The side panel of a laboratory cabinet has a service opening over a belt drive, and we need something to close it. The opening is 320 mm wide and 94 mm high with 4 mm corners. Take its centre as datum. The panel offers four M4 threads: at 167 mm left and right on the centre line, and at 52 mm above and below it.

A turning pulley ends 4 mm behind the panel's outer face, so nothing may reach it, even when someone leans on the middle with 50 N. The closure is taken off for belt service and is in plain view in a clean room at up to 35 °C. 400 a year.

A flat plate on the outside of the panel is enough, because the panel's edge supports it all round. I cut it by laser from 1.5 mm DC01 steel and powder coat it. There is no bend and no tool to pay for.

At 348 × 114 mm it overlaps the opening by 14 mm at the ends and 10 mm above and below, which puts all four screws on the panel. The 4.5 mm holes give M4 screws half a millimetre to find their threads. The corners are rounded to 4 mm.

Under 50 N in the middle, a plate 94 mm across its short span gives about 0.12 mm. The pulley is 4 mm away.

The part in OpenSCAD (millimetres):

```openscad
// Blank cover.

$fn = 96;

SKIN = 1.5;
COVER_L = 348;
COVER_H = 114;
COVER_R = 4;
COVER_HOLES = [[-167, 0], [167, 0], [0, -52], [0, 52]];
HOLE_D = 4.5;
eps = 0.01;

module holes(d, places, depth) {
    for (p = places)
        translate([p[0], p[1], -eps])
            cylinder(d = d, h = depth + 2 * eps);
}

module pad(length, width, r, depth) {
    linear_extrude(depth)
        offset(r = r)
            square([length - 2 * r, width - 2 * r], center = true);
}

difference() {
    pad(COVER_L, COVER_H, COVER_R, SKIN);
    holes(HOLE_D, COVER_HOLES, SKIN);
}
```
